A heavy cradle tilts on two of these, one at each end, through 135° at about 2° a second. Measure from the middle of the bearing. The bearing is a spherical plain one whose inner ring has a 60 mm bore and is 44 mm wide. Inward, the cradle's hub runs from 55 to 185 mm with a 60.06 mm bore, and has an M16 set screw at 80 mm. A loose spacer fills the gap between the two. Outward, the bearing's block has an 80 mm bore and ends at 50 mm; nothing may stand out beyond 65 mm. The load is up to 44 kN across the axis. The part must go in from outside and come out again after years of spatter and dust. Annual need: 80.

Bending comes first. From hub to bearing centre is 55 mm, so 44 kN gives 2.4 kN m, or 114 MPa in a 60 mm shank. I turn it from 42CrMo4 bar as sold at 30 HRC, which carries that easily and needs no heat treatment afterwards.

The shank is ground to 59.98 mm so that it slides through ring and hub by hand. Its inner end tapers by 3 mm a side to find the hub. A 68 mm collar stops against the bearing's inner ring and passes through the block's 80 mm bore.

Outside that is an 85 mm head, 7 mm thick. It covers the bore against spatter and stands 3 mm off the block, so a thin claw can get behind it to pull the pin. The head ends at 60 mm.

A milled seat, 18 × 26 mm and 7 mm deep, takes the tip of the set screw, which stops the pin turning or creeping out.

CAD program (CadQuery, mm):

```python
"""Trunnion pin. Its axis is z, which runs outward; the middle of the bearing lies at z = 590."""

import cadquery as cq

BLOCK_Y = 540
BLOCK_T = 100
TRUNNION_D = 60
SWIVEL_INNER_W = 44
SWIVEL_Y = BLOCK_Y + BLOCK_T / 2
SWIVEL_COLLAR = 68
TRUNNION_FROM, TRUNNION_TO, TRUNNION_HEAD_D, TRUNNION_HEAD_T = 410, 650, 85, 7  # a puller's jaws go behind the head
HUB_SCREW_Y = 510
HUB_SCREW_SEAT = (18, 26)
HUB_SCREW_SEAT_DEPTH = 7
BREAK = 0.6  # chamfer on the square outside corners

SWIVEL_TO = SWIVEL_Y + SWIVEL_INNER_W / 2
TRUNNION_NECK = TRUNNION_TO - TRUNNION_HEAD_T
TRUNNION_FIT = TRUNNION_D - 0.02  # g6

# half section: (radius, z)
TRUNNION_PIN = [
    (0, TRUNNION_TO),
    (TRUNNION_HEAD_D / 2 - 2, TRUNNION_TO),
    (TRUNNION_HEAD_D / 2, TRUNNION_TO - 2),
    (TRUNNION_HEAD_D / 2, TRUNNION_NECK + BREAK),
    (TRUNNION_HEAD_D / 2 - BREAK, TRUNNION_NECK),
    (SWIVEL_COLLAR / 2, TRUNNION_NECK),
    (SWIVEL_COLLAR / 2, SWIVEL_TO + BREAK),
    (SWIVEL_COLLAR / 2 - BREAK, SWIVEL_TO),
    (TRUNNION_FIT / 2, SWIVEL_TO),
    (TRUNNION_FIT / 2, TRUNNION_FROM + 3),
    (TRUNNION_FIT / 2 - 3, TRUNNION_FROM),
    (0, TRUNNION_FROM),
]

pin = cq.Workplane("XZ").polyline(TRUNNION_PIN).close().revolve(360, (0, 0, 0), (0, 1, 0))

# takes the hub's set screw
width, length = HUB_SCREW_SEAT
seat = (
    cq.Workplane("YZ", origin=(TRUNNION_D / 2 - HUB_SCREW_SEAT_DEPTH, 0, HUB_SCREW_Y))
    .slot2D(length, width, 90)
    .extrude(width)
)

result = pin.cut(seat)
```
